Closes a servo case from below and carries the idle side of a U-bracket. x and y from mid-body, z up from the bottom face, in mm.

- Case above: seam at z 11, outline 40.2 x 20.2. Rebates 0.95 wide and 1.4 deep centred at y ±8.68 (29.1 long) and x 18.68 (9.1 long).
- Four 2 mm thread-forming screws from above at (±17.75, ±7.5), tips at z 6.5.
- Bracket screws, 2 mm, 6.5 deep from below: the same corners and (2.75, ±7.5).
- Idler disc: 6 mm bore on (-10, 0), thrust face z -1.6, journal end z -5.5, 3 mm tapping screw, 98 N sideways.
- Board: 16 wide, underside z 3.2, free end supported near x -13, notches of radius 2.3 round the inner screws.
- Motor: 16 diameter at (9, 0), from z 4.7.
- Lead grommet: opening 5.6 x 4.4 below the seam at the -x end.
- 100,000 a year, dry, -10 to 50 °C.

At this volume a moulding can hold every interface in one piece. I use PA6-GF30, stiff enough for the journal and good for formed threads, with 1.6 mm walls, a 1.5 mm floor and draft so that it draws straight.

The corner holes run right through at 1.6 mm. The case screws use the top 4.5 mm and the bracket screws the lower 6.5 mm. The two inner holes are blind, in 4 mm bosses tied to the side walls and trimmed to clear the motor by 0.1 mm.

Three lips, 0.85 mm thick and 1.2 mm high, locate the cover. The lead end has none, because the grommet's notch is there. Two ledges reach z 3.2 under the board's edges.

The journal is cored from its tip for the disc's screw, and a ring is cored round its root from inside to avoid a thick lump. With 98 N at its middle, it bends with 98 x 1.95 = 191 N mm, about 9 MPa.

The model, in CadQuery:

```python
"""Bottom cover."""

import math
import cadquery as cq

LOWER_SEAM = 11
BOTTOM_L = 39.7
NARROWER = 20  # width is length less this
CORNER_R, INSIDE_R, FLOOR_R = 1.5, 0.4, 0.25
DRAFT = 0.5
BOTTOM_CHAMFER = (0.7, 1.4)
BOTTOM_WALL = 1.6
FLOOR = 1.5
LIP = 0.85
LOWER_LIP_H = 1.2
SIDE_LIP_L, END_LIP_L = 29, 9
SCREW_X, SCREW_Y = 17.75, 7.5
CORNERS = [(sx * SCREW_X, sy * SCREW_Y) for sx in (-1, 1) for sy in (-1, 1)]
POST_R, SCREW_CLEAR, PILOT = 2, 2.2, 1.6
SHOULDER_D, SHOULDER_H, THRUST_D, THRUST_H = 12.6, 1.3, 7.4, 0.3
STUB_D, STUB_TIP = 6, -5.5  # journal for the bore of a 6 mm idler disc
STUB_PILOT, STUB_PILOT_DEPTH = 2.4, 6.2  # for the idler disc's 3 mm tapping screw
BOTTOM_HOLES = [(SCREW_X - 15, y) for y in (-SCREW_Y, SCREW_Y)]
BOTTOM_HOLE_DEPTH, HOLE_FLOOR = 6.5, 1  # blind, and as deep as the corner holes are free
BRACKET_BOSS_D = 4
MOTOR_CENTRES = 0.3 * (9 + 46) / 2
OUTPUT_CENTRES = 0.5 * (10 + 33) / 2
OUTPUT_X = -10
MIDDLE_PIN_X = OUTPUT_X + OUTPUT_CENTRES
MOTOR_X = MIDDLE_PIN_X + MOTOR_CENTRES
EDGE = 0.1
MOTOR_D = 16
MOTOR_L = 19
MOTOR_FACE = 23.7
PAD_T = 0.5
BOARD_T = 1
BOARD_TOP = MOTOR_FACE - MOTOR_L - PAD_T
BOARD_Z = BOARD_TOP - BOARD_T
LEDGE_X = -13
BOARD_GRIP_Y = 7
LEAD_Z = 8.8
NOTCH_W, NOTCH_H = 5.6, 2 * (LOWER_SEAM - LEAD_Z)

inside = BOTTOM_L - 2 * BOTTOM_WALL
slope = math.tan(math.radians(DRAFT))


def level(z):
    return cq.Location((0, 0, z))


def outline(z, inset):
    """The outline of the cover at a height, drawn in from its size at the seam."""
    return (
        cq.Sketch()
        .rect(BOTTOM_L - 2 * inset, BOTTOM_L - NARROWER - 2 * inset)
        .vertices()
        .fillet(CORNER_R - inset)
        .reset()
        .moved(level(z))
    )


def room(z, inset):
    """The plan of a room inside the case: a rectangle less the four corner posts."""
    post = 4 * POST_R + 2 * inset
    return (
        cq.Sketch()
        .rect(inside - 2 * inset, inside - NARROWER - 2 * inset)
        .rarray(2 * (SCREW_X + POST_R), 2 * (SCREW_Y + POST_R), 2, 2)
        .rect(post, post, mode="s")
        .reset()
        .vertices(">X or <X or >Y or <Y")
        .fillet(INSIDE_R - inset)
        .reset()
        .vertices(cq.selectors.BoxSelector((-SCREW_X, -SCREW_Y, -1), (SCREW_X, SCREW_Y, 1)))
        .fillet(POST_R + inset)
        .reset()
        .moved(level(z))
    )


def wall_bosses(places):
    """The plan of bracket bosses, each tied to the nearest wall."""
    return (
        cq.Sketch()
        .push(places)
        .circle(BRACKET_BOSS_D / 2)
        .reset()
        .push([(x, y + math.copysign(1, y)) for x, y in places])
        .rect(BRACKET_BOSS_D, 2)
        .reset()
        .clean()
    )


def lower_lips():
    """The three lips that locate the bottom cover in the middle case."""
    end = BOTTOM_L / 2 - BOTTOM_WALL + LIP / 2
    return (
        cq.Workplane("XY", origin=(0, 0, LOWER_SEAM))
        .rarray(1, 2 * end - NARROWER, 1, 2)
        .rect(SIDE_LIP_L, LIP)
        .moveTo(end, 0)
        .rect(LIP, END_LIP_L)
        .extrude(LOWER_LIP_H)
    )


def bottom_skin():
    across, up = BOTTOM_CHAMFER
    shell = (
        cq.Workplane("XY")
        .placeSketch(
            outline(0, LOWER_SEAM * slope + across),
            outline(up, (LOWER_SEAM - up) * slope),
            outline(LOWER_SEAM, 0),
        )
        .loft(ruled=True)
    )
    journal = (
        cq.Workplane("XZ", origin=(OUTPUT_X, 0, 0))
        .polyline(
            [
                (0, 0),
                (SHOULDER_D / 2, 0),
                (SHOULDER_D / 2 - 0.15, -SHOULDER_H),
                (THRUST_D / 2, -SHOULDER_H),
                (THRUST_D / 2, -SHOULDER_H - THRUST_H),
                (STUB_D / 2 - 0.01, -SHOULDER_H - THRUST_H),
                (STUB_D / 2 - 0.05, STUB_TIP),
                (0, STUB_TIP),
            ]
        )
        .close()
        .revolve(360, (0, 0, 0), (0, 1, 0))
        .edges(cq.selectors.RadiusNthSelector(-2))
        .fillet(0.2)
        .faces("<Z")
        .edges()
        .fillet(0.3)
    )
    return shell.union(journal)


def cone(x, y, z, bottom_r, top_r, height):
    return cq.Workplane(obj=cq.Solid.makeCone(bottom_r, top_r, height, cq.Vector(x, y, z)))


hollow = (
    cq.Workplane("XY")
    .placeSketch(room(FLOOR, (LOWER_SEAM - FLOOR) * slope), room(LOWER_SEAM, 0))
    .loft(ruled=True)
    .faces("<Z")
    .edges()
    .fillet(FLOOR_R)
)
cover = bottom_skin().cut(hollow).union(lower_lips())

# The shoulder is cored from inside, round the root of the stub; the stub is cored from its tip
core_z = FLOOR - SHOULDER_H
cover = (
    cover.cut(cone(OUTPUT_X, 0, core_z, SHOULDER_D / 2 - 2, SHOULDER_D / 2 - 1.4, SHOULDER_H))
    .union(cone(OUTPUT_X, 0, core_z, STUB_D / 2, STUB_D / 2 - 0.3, SHOULDER_H))
    .cut(cone(OUTPUT_X, 0, STUB_TIP, STUB_PILOT / 2 + 0.05, STUB_PILOT / 2, STUB_PILOT_DEPTH))
)

# The bracket bosses stand in the board's notches and are trimmed to clear the motor
bosses = (
    cq.Workplane("XY", origin=(0, 0, FLOOR))
    .placeSketch(
        wall_bosses(BOTTOM_HOLES)
        .push([(MOTOR_X, 0)])
        .circle(MOTOR_D / 2 + EDGE, mode="s")
        .reset()
    )
    .extrude(BOTTOM_HOLE_DEPTH + HOLE_FLOOR - FLOOR, taper=DRAFT)
)
bottom_holes = (
    cq.Workplane("XY")
    .pushPoints(BOTTOM_HOLES)
    .circle(PILOT / 2 + 0.03)
    .extrude(BOTTOM_HOLE_DEPTH, taper=DRAFT)
)
cover = cover.union(bosses).cut(bottom_holes)

# The board's free end lies on two ledges
ledges = (
    cq.Workplane("XY", origin=(LEDGE_X, 0, FLOOR))
    .placeSketch(
        cq.Sketch()
        .rect(1, inside - NARROWER + 1)
        .rect(2, 2 * BOARD_GRIP_Y, mode="s")
    )
    .extrude(BOARD_Z - FLOOR, taper=DRAFT)
)
cover = cover.union(ledges)

# The corner holes take the case screws from above and bracket screws from below
cover = cover.cut(cq.Workplane("XY").pushPoints(CORNERS).circle(PILOT / 2).extrude(LOWER_SEAM))
for x, y in CORNERS:
    cover = cover.cut(cone(x, y, LOWER_SEAM - 0.4, PILOT / 2, SCREW_CLEAR / 2, 0.4))

notch = (
    cq.Workplane("XY", origin=(-BOTTOM_L / 2, 0, LOWER_SEAM))
    .rect(4 * BOTTOM_WALL, NOTCH_W)
    .extrude(-NOTCH_H, taper=DRAFT)
)
result = cover.cut(notch)
```
